Each of the 21 cable terminals on a gas-filled 12 kV switchgear tank needs a live core that carries 630 A, and 25 kA for 1 s, through its cast-resin insulator. Measured from the insulator's tip, a cable connector with an M16 stud meets the core 1.5 mm ahead of it, and a flat bar 8 mm thick meets the core 209 mm behind it, inside the tank, on an M10 bolt that reaches 17 mm past the bar. The resin is 46 mm across at the tip and 36 mm at the inner end, 205 mm behind the tip, and has to hold the core while both joints are tightened; at 120 cabinets a year we need 2,520 cores.

The core has to carry current from one threaded joint to the other and stay put in resin. Copper does the first, and drawn rod suits a plain round part that is turned, knurled for the resin, tapped and silver plated.

- **Diameter 25 mm.** The M16 thread leaves the least metal: π/4 x (25² - 16²) = 290 mm². That is 630 / 290 = 2.2 A/mm² in service and 86 A/mm² in a fault. At the inner end 5.5 mm of resin still surrounds the rod.
- **Waist of 22 mm.** Resin fills it, so the stem can't slide out either way. Its ends slope over 3 mm, because a sharp step would start cracks in the resin.
- **Knurl of 1 mm pitch.** The waist is round, so it can't stop the stem from turning while the joints are tightened. A straight knurl does that, with 78 grooves 0.4 mm deep and 0.8 mm wide on the last 12 mm ahead of the waist, where the rod is solid. A joint tightened with 50 N m puts 50,000 / 12.5 = 4,000 N on the rim. That is 4,000 / (78 x 0.8 x 12) = 5.3 MPa of shear on the resin in the grooves, and cast epoxy bears several times as much.
- **Length 210.5 mm.** Both end faces stand clear of the resin, so each joint presses copper on copper.
- **Threads.** M10 is 20 mm deep for a bolt that enters 17 mm. M16 is 30 mm deep.

CAD program (build123d, mm):

```python
"""Bushing stem."""

from functools import cache
from math import dist, radians, tan
from build123d import *

PITCH = {5: 0.8, 6: 1, 8: 1.25, 10: 1.5, 12: 1.75, 16: 2, 20: 1.5}
CONE_TIP = 287
PHASE_PITCH = 140
BLADE_Y = [360 + k * PHASE_PITCH for k in range(3)]
CONTACT_T = 8
STEM_TIP, STEM_END, STEM_WAIST = CONE_TIP - 1.5, BLADE_Y[1] - CONTACT_T / 2, (340, 360)
STEM_THREADS = [(16, STEM_TIP, STEM_TIP + 30), (10, STEM_END, STEM_END - 20)]  # size, mouth, end
STEM_KNURL = (12, 78, 0.4)  # long, grooves, deep
CUT = Mode.SUBTRACT


def outline(corners):
    """A sketch through corners (a, b) or (a, b, radius)."""
    with BuildSketch() as sketch:
        with BuildLine():
            Polyline(*[c[:2] for c in corners], close=True)
        make_face()
        for radius in sorted({c[2] for c in corners if len(c) > 2}):
            spots = [c[:2] for c in corners if c[2:] == (radius,)]
            fillet([v for v in sketch.vertices() if any(dist((v.X, v.Y), s) < 1e-4 for s in spots)], radius)
    return sketch.sketch


def turned(axis, profile, mode=Mode.ADD):
    """Revolves a profile of (radius, place along the axis) about Y or Z."""
    plane, about = {"Y": (Plane.XY, Axis.Y), "Z": (Plane.XZ, Axis.Z)}[axis]
    revolve(plane * outline(profile), about, mode=mode)


def tapped_hole(axis, d, mouth, end):
    """A blind thread on the axis, drilled three pitches deeper."""
    pitch, way = PITCH[d], 1 if end > mouth else -1
    core, floor = round(d - pitch, 1) / 2, end + way * 3 * pitch
    turned(axis, [(0, mouth), (d / 2, mouth), (d / 2, end), (core, end), (core, floor), (0, floor + way * core / tan(radians(59)))], CUT)


@cache
def make_bushing_stem(tapped=True):
    """Lies along y, with the insulator's tip at y = 287 and the tank toward +y.
    The waist keys the stem endwise in the resin; the knurl ahead of it keeps it from turning."""
    (start, end), (length, grooves, deep) = STEM_WAIST, STEM_KNURL
    with BuildPart() as part:
        turned("Y", [(0, STEM_TIP), (12.5, STEM_TIP), (12.5, start), (11, start + 3), (11, end - 3), (12.5, end), (12.5, STEM_END), (0, STEM_END)])
        with BuildSketch(Plane.XZ.offset(-start - 3)):  # the grooves run out on the slope of the waist
            with PolarLocations(12.5, grooves, 180 / grooves):
                Rectangle(deep * 2 ** 0.5, deep * 2 ** 0.5, rotation=45)
        extrude(amount=length + 3, mode=CUT)
        for hole in STEM_THREADS * tapped:
            tapped_hole("Y", *hole)
    return part.part


result = make_bushing_stem()
```
